- Ends the swing of a hinge in a wearable arm brace: lugs on the moving link run against it.
- It stands in a reamed 6 mm hole in a fixed aluminium link, 4 mm thick, 14 mm from the hinge's axis. It must come out again for repair.
- The moving link sweeps past from 1 to 5 mm above the fixed link's face. Its lugs are cut to meet a round of 9 mm diameter.
- An M4 x 10 button-head screw can be reached from behind the fixed link.
- Worst load: a 15 N m bend at the elbow hinge, thrown against the stop by hand, thousands of times.
- Three hinges in the set, so three a year.

At 14 mm from the axis, 15 N m become 1,070 N on the dowel. They act about 3 mm above the link, so they try both to shear it and to tilt it. The shape splits the two jobs.

A spigot of 5.97 mm fits the reamed hole and takes the shear. Round its M4 thread 15 mm² remain, so it sees 70 MPa. The body of 9 mm sits on the link with its shoulder, and the screw from behind draws it down. The link pushes back at about the middle of the spigot, 1.75 mm below its face, so the tilt has a lever of 3 + 1.75 = 4.75 mm. Against it, 1,070 x 4.75 / 4.5 = 1,130 N of clamping are enough, which an M4 screw gives easily.

The spigot is 3.5 mm long in a 4 mm link, so the screw pulls on the shoulder and not on the spigot's end. The thread runs right through, 9.5 mm, and uses the screw's full length. The body is 6 mm high, 1 mm more than the lugs reach. It is turned from free-cutting steel and blackened.

The part in CadQuery (millimetres):

```python
"""Stop dowel. A screw from behind the link draws its shoulder down. The spigot takes the shear, and the clamped shoulder the tilt."""

import cadquery as cq

SPIGOT_D = 5.97
SPIGOT_L = 3.5
STOP_D = 9
STOP_L = 6


def spigot(piece):
    """The end of a piece that stands in a link, below z = 0, with an M4 thread right through the piece."""
    return (
        piece.faces("<Z").workplane()
        .circle(SPIGOT_D / 2).extrude(SPIGOT_L)
        .faces("<Z").edges().chamfer(0.3)
        .faces("<Z").workplane().hole(4)
    )


dowel = (
    cq.Workplane("XY")
    .circle(STOP_D / 2).extrude(STOP_L)
    .faces(">Z").edges().chamfer(0.3)
)

result = spigot(dowel)
```
